This part closes the electronics tower of a wafer stepper's cabinet at the top and carries the far half of a removable top section, estimated at 50 kg. It lies on four 30 mm square posts near the tower's corners, between walls 692 mm apart from rear to front and 644 mm apart across, and the folded corner between the rear and outer walls has an inside radius of 2 mm. Measured from the rear wall and the inner side wall, M6 threads in the floor of the top section lie at 76 and 616 mm by 78 and 568 mm, with their screws coming from below, and a square exhaust duct, 100 mm outside with 2 mm walls, ends under the part at (551, 483), in line with an 88 mm square port in the floor above; we need 120 a year.

A lid with one port and four screw holes is a flat piece, so it is cut by laser from 3 mm DC01 and painted.

At 692 x 644 mm it fills the tower from wall to wall. Its edges can be welded to the walls and its underside to the posts, which take the weight of the top section.

- **Corners:** each loses a 2 mm square. Without that, the corner at the folded wall would stand on the 2 mm bend radius and hold the sheet off both walls. All four are cut alike.
- **Screw holes:** four of 6.6 mm, plain. The threads are in the floor above, so the screws draw the two sheets together; a second thread here could hold them apart.
- **Exhaust port:** 88 mm square, like the one above. The duct is 100 mm outside, so the plate reaches 6 mm inward from its outer face and the whole end of the duct lands on metal.

The model, in build123d:

```python
"""Far ceiling. The origin is the middle of its upper face, with x from the rear wall to the front and y from the inner side wall outward.
The places listed below are the cabinet's: x from its front face, negative toward the rear, and y from its far-off end, where the other tower stands."""

from build123d import *

SHEET = 2
DECK = 3
CLEAR = {4: 4.5, 6: 6.6, 8: 9, 12: 13.5}
CENTRE = [(0, 0)]


def span(size):
    return size if isinstance(size, tuple) else (-size / 2, size / 2)


def middle(rect):
    return (rect[0] + rect[1]) / 2, (rect[2] + rect[3]) / 2


def extent(rect):
    return rect[1] - rect[0], rect[3] - rect[2]


def around(point, width, height):
    return point[0] - width / 2, point[0] + width / 2, point[1] - height / 2, point[1] + height / 2


def grid(us, vs):
    return [(u, v) for u in us for v in vs]


def within(rect, points):
    """The points as measured from the rectangle's middle."""
    return [(u - middle(rect)[0], v - middle(rect)[1]) for u, v in points]


WIDTH = 1900
CABINET_DEPTH = 700
TOWER = 650
FAR_TOWER = WIDTH - TOWER
WALL = 2 * SHEET  # the rear, front and outer walls are two sheets thick
BACK = WALL - CABINET_DEPTH
FAR_PLAN = (BACK, -WALL, FAR_TOWER + SHEET, WIDTH - WALL)
FAR_TOP_BOLTS = grid((-620, -80), (1330, 1820))
RACK_DUCT = (-200, -90, 1090, 1145)
EXHAUST_AT = (middle(RACK_DUCT)[0], 1735)
EXHAUST_BORE = around(EXHAUST_AT, 88, 88)


def block(x, y, z, at=CENTRE, mode=Mode.ADD):
    (x0, x1), (y0, y1), (z0, z1) = span(x), span(y), span(z)
    with Locations(*[(x0 + u, y0 + v, z0) for u, v in at]):
        Box(x1 - x0, y1 - y0, z1 - z0, align=Align.MIN, mode=mode)


def notch(x, y, z, at=CENTRE):
    block(x, y, z, at, Mode.SUBTRACT)


def boss(diameter, along, at=CENTRE, axis="Z", mode=Mode.ADD):
    start, end = span(along)
    mid = (start + end) / 2
    places = {"X": lambda y, z: Pos(mid, y, z) * Rot(0, 90, 0), "Y": lambda x, z: Pos(x, mid, z) * Rot(90, 0, 0), "Z": lambda x, y: Pos(x, y, mid)}
    with Locations(*[places[axis](*point) for point in at]):
        Cylinder(diameter / 2, end - start, mode=mode)


def drill(diameter, along, at=CENTRE, axis="Z"):
    boss(diameter, along, at, axis, Mode.SUBTRACT)


def pierce(rect, thick, holes, windows, lugs=()):
    for window in windows:
        notch(*extent(window), (-thick, 0), within(rect, [middle(window)]))
    for lug in lugs:
        block(*extent(lug), (-thick, 0), within(rect, [middle(lug)]))
    for diameter, points in (holes or {}).items():
        drill(diameter, (-thick, 0), within(rect, points))


def cutouts(size, points):
    return [around(point, *size) for point in points]


def bend_reliefs(plan):
    return cutouts((WALL, WALL), grid(plan[:2], plan[2:]))


rect = FAR_PLAN
holes = {CLEAR[6]: FAR_TOP_BOLTS}
windows = [EXHAUST_BORE, *bend_reliefs(FAR_PLAN)]
lugs = ()
thick = DECK

with BuildPart() as piece:
    with BuildSketch():
        Rectangle(*extent(rect))
    extrude(amount=-thick)
    pierce(rect, thick, holes, windows, lugs)

result = piece.part
```
